A drive chain runs well above the carriage that it pulls. A post on the carriage has to bridge that height and take the pull.

Heights are from the carriage's top face.
- The chain's middle plane is at 60 mm; its own pins reach 4.5 mm below that.
- A loose steel pin, 3.6 mm in diameter, drops through a chain joint into the post. It needs 10 mm of depth and must be locked, yet come out for service.
- Pull: up to 277 N either way when the motor stalls.
- A return spring's loop, 0.7 mm wire, goes round the post at 11.5 mm and must stay at that height.
- A switch lever touches the post's side at about 21 mm, set for a 12 mm diameter.
- The carriage is 7.5 mm thick, with a 6.6 mm hole countersunk from below.
- Weather and latex; 20 a year.

It is a round post, turned from 6061-T6 bar and black anodised. The 12 mm diameter suits the switch lever, and the 51 mm length stops 4.5 mm short of the chain's pins.

A countersunk M6 screw from below holds it, in a thread 11 mm deep. The spring sits in a neck 10 mm in diameter and 2 mm wide. This is the weakest section, since the thread reaches into it: 277 N × 49.5 mm gives 13.7 N m, or about 160 MPa on a 10 mm ring with a 6 mm hole. The alloy yields near 275, so the neck survives a stall.

The top has a 3.65 mm hole with a lead-in for the chain pin. An M3 set screw from the side, 5 mm below the top, locks it and lets it out again.

The part in FreeCAD (millimetres):

```python
"""Chain post. Rises from the carriage to the chain; the return spring's eye lies in its neck.
The carriage's top face, on which it stands, is at z = 37."""

import math
import FreeCAD as App
import Part
from FreeCAD import Vector

PITCH = {3: 0.5, 4: 0.7, 5: 0.8, 6: 1, 8: 1.25, 10: 1.5}
TAP_DRILL = {3: 2.5, 4: 3.3, 5: 4.2, 6: 5, 8: 6.8, 10: 8.5}
DRILL_POINT = 118
BREAK = 0.5  # lead-in chamfer
BEAM_H = 25
BEAM_N = 35
BEAM_TOP = BEAM_N + BEAM_H / 2
TRACK_H = 15
TRACK_N = 12
TRACK_TOP = TRACK_N + TRACK_H / 2
RUNNER_TOP = 10
PIN_DEPTH = 10
PIN_HOLE = 3.65
CARRIAGE_T = 7.5
CARRIAGE_N = TRACK_TOP + RUNNER_TOP
CARRIAGE_TOP = CARRIAGE_N + CARRIAGE_T
CHAIN_POST_D, CHAIN_POST_TOP, CHAIN_POST_NECK, CHAIN_POST_THREAD = 12, 88, (10, 2), 11  # it also works the end switch
ANCHOR_T = 2
RETURN_N = BEAM_TOP + ANCHOR_T / 2
RIGHT = App.Rotation(Vector(0, 1, 0), 90)
DOWN = App.Rotation(Vector(1, 1, 0), 180)


def turned(profile):
    """A round piece about z from its half section of (diameter, z)."""
    points = [Vector(d / 2, 0, z) for d, z in profile]
    face = Part.Face(Part.makePolygon(points + points[:1]))
    return face.revolve(Vector(0, 0, 0), Vector(0, 0, 1), 360)


def bar_end(d, z, way, c=BREAK):
    """The chamfered end of a diameter, in rising z; way is 1 at the top and -1 at the bottom."""
    return [(d, z - way * c), (d - 2 * c, z)][::way]


def drilled(d, depth):
    """The end of a drilled hole, from the foot of its wall to the drill's point."""
    return [(d, depth - d / 2 / math.tan(math.radians(DRILL_POINT / 2))), (0, depth)]


def tapped(m, length):
    """The wall of a tapped hole, from the end of its thread to the drill's point."""
    d = TAP_DRILL[m]
    return [(m, length), (d, length), *drilled(d, length + 3 * PITCH[m] + 0.3 * d)]


PIN_SCREW_N = CHAIN_POST_TOP - PIN_DEPTH / 2
CHAIN_POST_GROOVE = (RETURN_N - CHAIN_POST_NECK[1] / 2, RETURN_N + CHAIN_POST_NECK[1] / 2)

(low, high), d, neck = CHAIN_POST_GROOVE, CHAIN_POST_D, CHAIN_POST_NECK[0]
outside = [
    *bar_end(d, CARRIAGE_TOP, -1, 0.2),
    (d, low), (neck, low), (neck, high), (d, high),
    *bar_end(d, CHAIN_POST_TOP, 1),
]
thread = [(6 + 2 * BREAK, 0), (6, BREAK), *tapped(6, CHAIN_POST_THREAD)]
bore = [(w, CARRIAGE_TOP + depth) for w, depth in thread]
post = turned([*outside, (0, CHAIN_POST_TOP), *bore[::-1]])

# Countersunk seat of the pin, in the top face
sink = 4.4
pin_seat = turned([(0, -1), (sink, -1), (sink, 0), (PIN_HOLE, (sink - PIN_HOLE) / 2), *drilled(PIN_HOLE, PIN_DEPTH + 1.2)])
pin_seat.Placement = App.Placement(Vector(0, 0, CHAIN_POST_TOP), DOWN)

# Tapped hole of the pin's screw, from the side
pin_screw = turned([(0, -1), (3, -1), *tapped(3, CHAIN_POST_D / 2)])
pin_screw.Placement = App.Placement(Vector(-CHAIN_POST_D / 2, 0, PIN_SCREW_N), RIGHT)

result = post.cut(pin_seat).cut(pin_screw)
Part.show(result)
```
